- Carries a sun tracker's pedestal over an opening in a plywood roof panel.
- Datum: the vertical light beam, 35 mm across; z = 0 on the panel.
- The panel's opening is about 168 (x) x 160 mm, centred on (1.9, −6.7) and turned 15.5° anticlockwise from this plate's axes, seen from above. Pilots for 5.5 mm screws: (−159, ±148), (159, −148), (159, 0).
- On top: a foot 114 mm square and 8 mm thick; M5 screws from below run through it at (±40, ±41) into four posts.
- Below: two socket brackets, M4 at (−14, 37.5), (−14, 54.5), (14, −37.5), (14, −54.5).
- A cable guide with a 29 mm mouth comes up from below at (−84, 26), with M4 at (−53, 26) and (−41, 26). A second 4.5 mm cable drops near (85, −22).
- Loads: 3 kg above, 1.5 N m about the beam.
- −40 to +30 °C, damp.
- 3 a year.

The foot is smaller than the panel's opening, so this plate has to bridge it and any flexing tilts the beam. Steel is three times as stiff as aluminium at the same thickness. I choose 6 mm S235, 350 x 324 mm, which reaches past the opening to solid wood all round. Zinc protects it.

Laser cutting gives the outline and all the large holes in one pass. The 50 mm beam hole leaves room round the light. Four 64 mm holes at (±98, ±36) include one for the guide's mouth and one for the second cable; their edges are chamfered 1 mm to spare the cables.

The post screws are countersunk from below, flush with the underside. The M4 holes are tapped through the full 6 mm, so brackets and guide need no nuts. Six screw holes are cut, of which four are used.

The part in FreeCAD (millimetres):

```python
"""Base plate."""

import math

import FreeCAD as App
import Part
from FreeCAD import Vector

PITCH = {2: 0.4, 2.5: 0.45, 3: 0.5, 4: 0.7, 5: 0.8}
CORE = {2: 1.6, 2.5: 2.05, 3: 2.5, 4: 3.3, 5: 4.2}
CLEAR = {2: 2.2, 2.5: 2.7, 3: 3.4, 4: 4.5, 5: 5.5}
SINK = 2.24  # ISO 10642 head, in diameters


def row(count, pitch):
    return [(k - (count - 1) / 2) * pitch for k in range(count)]


def corners(x, y):
    return [(-x, -y), (x, -y), (x, y), (-x, y)]


def turned(points, angle):
    c, s = math.cos(math.radians(angle)), math.sin(math.radians(angle))
    return [(x * c - y * s, x * s + y * c) for x, y in points]


BASE_L, BASE_W, BASE_T, BASE_R = 350, 324, 6, 2
BEAM_D = 50
CABLE_HOLE_D, CABLE_HOLES = 64, corners(98, 36)
CABLE_HOLE_EDGE = 1  # chamfers that spare the sliding cable
FRONT_HOLE_D, FRONT_HOLE = 26, (0, -102)
BASE_HOLE_D = 6
BASE_HOLES = [(x, y) for x in (-159, 159) for y in (-148, 0, 148)]
POSTS = corners(40, 41)
BRACKET_FOOT = 28
BRACKET_HOLES, BRACKET_AT = [(-BRACKET_FOOT / 2, y) for y in row(2, 17)], (0, 46)
GUIDE_AT = (-84, 26)  # the cable guide, in the rear left hole
GUIDE_SCREWS_X = (31, 43)


def under(points, z):
    """Places on a face that looks down."""
    return [Vector(x, y, z) for x, y in points]


def drilled(shape, places, d, depth):
    return shape.cut([Part.makeCylinder(d / 2, depth, p) for p in places])


def tapped(shape, places, d, depth, run_out=2):
    """A thread, with the core hole so many pitches deeper."""
    shape = drilled(shape, places, d, depth)
    if run_out:
        shape = drilled(shape, places, CORE[d], depth + run_out * PITCH[d])
    return shape


def countersunk(shape, places, d, depth, head=None):
    head = head or SINK * d
    shape = drilled(shape, places, CLEAR[d], depth)
    return shape.cut([Part.makeCone(head / 2, 0, head / 2, p) for p in places])


BRACKET_SCREWS = [p for a in (0, 180) for p in turned([(BRACKET_AT[0] + x, BRACKET_AT[1] + y) for x, y in BRACKET_HOLES], a)]
GUIDE_SCREWS = [(GUIDE_AT[0] + x, GUIDE_AT[1]) for x in GUIDE_SCREWS_X]

plate = Part.makeBox(BASE_L, BASE_W, BASE_T, Vector(-BASE_L / 2, -BASE_W / 2, 0))
plate = plate.makeFillet(BASE_R, [e for e in plate.Edges if e.BoundBox.ZLength > BASE_T / 2])
plate = drilled(plate, under([(0, 0)], 0), BEAM_D, BASE_T)
plate = drilled(plate, under(CABLE_HOLES, 0), CABLE_HOLE_D, BASE_T)
plate = drilled(plate, under([FRONT_HOLE], 0), FRONT_HOLE_D, BASE_T)
plate = drilled(plate, under(BASE_HOLES, 0), BASE_HOLE_D, BASE_T)
cable_edges = [e for e in plate.Edges if isinstance(e.Curve, Part.Circle) and math.isclose(e.Curve.Radius, CABLE_HOLE_D / 2)]
plate = plate.makeChamfer(CABLE_HOLE_EDGE, cable_edges)
plate = countersunk(plate, under(POSTS, 0), 5, BASE_T)
plate = tapped(plate, under(BRACKET_SCREWS + GUIDE_SCREWS, 0), 4, BASE_T, 0)

result = plate
Part.show(result)
```
